This part closes the nose of a drone's thin fuselage skin and carries the motor, with 38 N of forward thrust and 1.1 N m of torque. On its front sits an air inlet ring of 51 mm outside and 48 mm inside diameter, on its back a round motor mount of 58 mm, both centred on the motor axis and clamped through it by three M3 screws on a 40 mm circle, one of them at the top, and the cooling air must pass through the middle. The skin is about 75 mm wide inside at the front face and about 100 mm wide 20 mm further back, a separate belly pad begins 50 mm below the axis, and 300 are needed a year in an airframe that flies in rain.

The skin flares steeply here, so a flat plate would meet it only along an edge. I give the 3 mm plate a rim that follows the skin for 13 mm, which makes a proper glue face for both skin halves. The rim is 1.9 mm thick.

That double-curved rim with a plate inside is easy to print in PA12 and needs no tool at 300 a year. Nylon also stands the rain.

The middle is open to 48 mm, flush with the inlet ring's bore, so the air meets no step. Three rounded lobes reach into it to carry the 3.4 mm screw holes. The torque puts only 1.1 N m / 20 mm / 3 = 18 N on each screw, and the plate is clamped between ring and mount, so it isn't bent by the thrust at the screws. The part stops at the belly pad's seam.

The model, in build123d:

```python
"""Firewall. The origin lies on the motor axis at the tip of the nose, 8 mm ahead of the plate's front face; x points left, y aft and z up."""

import functools
import math
from bisect import bisect
from build123d import *

BOND = 0.1  # glue line
PLY = 3
HULL = [
    (0, 27.5, -27.5, 27.5, 0, 2, 2), (3, 33, -37, 33, -1, 2.1, 2), (10, 41, -49, 39, -2, 2.3, 2),
    (25, 50, -66, 46, -5, 2.4, 2.1), (60, 58, -93, 57, -12, 2.5, 2.2), (120, 62, -120, 72, -17, 2.6, 2.3),
    (220, 63, -142, 88, -18, 2.7, 2.5), (320, 63, -149, 94, -18, 2.8, 2.8), (450, 63, -148, 94, -17, 2.8, 3.2),
    (570, 63, -141, 87, -15, 2.8, 3.2), (680, 63, -132, 69, -12, 2.7, 3), (760, 60, -118, 55, -9, 2.6, 2.8),
    (820, 53, -92, 48, -6, 2.6, 2.4), (880, 47, -67, 43, -3, 2.6, 2.1), (1000, 38, -45, 37, 0, 2.4, 2),
    (1200, 31, -29, 33, 2, 2.2, 2), (1450, 27, -21, 30, 4, 2.2, 2), (1620, 24, -16, 29, 6, 2.1, 2),
    (1700, 21, -11, 26, 6, 2, 2),
]
POD_WALL = 1.1
BOOM_JOINT = 965
SEAM_Z, SEAM_KINK, SEAM_SLOPE = -78, 300, 5.5  # the pads' seam is level aft of the kink and rises to the nose
FIREWALL_Y, FIREWALL_DEPTH = 8, 13
INLET_D = 51
INLET_SCREWS = 40


def between(rows, at, warp=float):
    """The row at any place, on curves that pass through the given rows and never overshoot them."""
    keys = [warp(r[0]) for r in rows]
    rates = [[(v - u) / (q - p) for u, v in zip(a[1:], b[1:])] for a, b, p, q in zip(rows, rows[1:], keys, keys[1:])]
    slopes = [rates[0], *([2 * p * q / (p + q) if p * q > 0 else 0 for p, q in zip(a, b)] for a, b in zip(rates, rates[1:])), rates[-1]]
    k = min(max(bisect(keys, warp(at)) - 1, 0), len(rows) - 2)
    h = keys[k + 1] - keys[k]
    t = (warp(at) - keys[k]) / h
    return [(1 + 2 * t) * (1 - t) ** 2 * a + t * (1 - t) ** 2 * h * p + t * t * (3 - 2 * t) * b + t * t * (t - 1) * h * q
            for a, b, p, q in zip(rows[k][1:], rows[k + 1][1:], slopes[k], slopes[k + 1])]


def nose_warp(y):
    """Spreads the stations of the blunt nose."""
    return math.sqrt(y + 4)


@functools.cache
def hull_row(y):
    return between(HULL, y, nose_warp)


def hull_point(y, angle, inset=0):
    """A point of the hull's section; angle runs from -90 at the keel to 90 at the top, and inset is square to the skin."""
    if inset:
        point = hull_point(y, angle)
        normal = (hull_point(y, angle + 1) - hull_point(y, angle - 1)).cross(hull_point(y + 0.5, angle) - hull_point(y - 0.5, angle)).normalized()
        inward = Vector(normal.X, 0, normal.Z)
        return point + inward * (inset / inward.length ** 2)
    half, keel, top, widest, above, below = hull_row(y)
    sin, cos = math.sin(math.radians(angle)), math.cos(math.radians(angle))
    high, power = (top - widest, above) if sin > 0 else (widest - keel, below)
    reach = (abs(sin) ** power + abs(cos) ** power) ** (-1 / power)
    return Vector(half * reach * cos, y, widest + high * reach * sin)


def hull_section(y, inset, skirt):
    points = [hull_point(y, a, inset) for a in range(-90, 91, 10)]
    ways = [Vector(points[1].X, 0, 0), Vector(-points[-2].X, 0, 0)]
    side = Edge.make_spline(points, ways, parameters=list(range(19)), scale=False)
    if skirt is None:
        return Wire([side, side.mirror(Plane.YZ)])
    back = [points[-1], *([points[-1] + (-skirt, 0, skirt / 8), points[0] - (skirt, 0, skirt / 8)] if skirt else []), points[0]]
    return Wire([side, *(Edge.make_line(a, b) for a, b in zip(back, back[1:]))])


@functools.cache
def hull(start, end, inset=0, skirt=None):
    """The hull between two stations. With a skirt it is the left half only, carried that far past the centre plane."""
    stations = [start]
    while stations[-1] < end or len(stations) < 6:
        stations.append(stations[-1] + min(2 + stations[-1] / 8, 18, (end - start) / 5))
    stretch = (end - start) / (stations[-1] - start)
    return Solid.make_loft([hull_section(start + (y - start) * stretch, inset, skirt) for y in stations])


def across(outline, x0=-100, x1=100):
    """A side view, as (y, z) corners, carried across the aircraft."""
    return Solid.extrude(Face(Wire.make_polygon([(x0, y, z) for y, z in outline])), (x1 - x0, 0, 0))


def seam_z(y):
    return SEAM_Z + max(SEAM_KINK - y, 0) * math.tan(math.radians(SEAM_SLOPE))


def under_seam(lift=0):
    """All that lies below the pads' seam."""
    return across([(-10, seam_z(-10) + lift), (SEAM_KINK, SEAM_Z + lift), (BOOM_JOINT, SEAM_Z + lift), (BOOM_JOINT, -200), (-10, -200)])


def pointing(origin, z_dir, x_dir=None):
    return Plane(origin, x_dir=x_dir, z_dir=z_dir).location


NOSE = pointing((0, 0, 0), (0, -1, 0), (1, 0, 0))  # z forward along the shaft


def inlet_screws():
    return [(INLET_SCREWS / 2 * math.cos(math.radians(a)), INLET_SCREWS / 2 * math.sin(math.radians(a))) for a in (90, 210, 330)]


end = FIREWALL_Y + FIREWALL_DEPTH
with BuildPart() as firewall:
    add(hull(FIREWALL_Y, end, POD_WALL + BOND))
    add(hull(FIREWALL_Y + PLY, end + 2, POD_WALL + 2), mode=Mode.SUBTRACT)
    add(under_seam(), mode=Mode.SUBTRACT)
    with BuildSketch(Plane(NOSE)):
        Circle(INLET_D / 2 - 1.5)
        for x, z in inlet_screws():
            with Locations((1.1 * x, 1.1 * z)):
                Circle(6, mode=Mode.SUBTRACT)
        with Locations(inlet_screws()):
            Circle(1.7)
    extrude(amount=-end, mode=Mode.SUBTRACT)

result = firewall.part
```
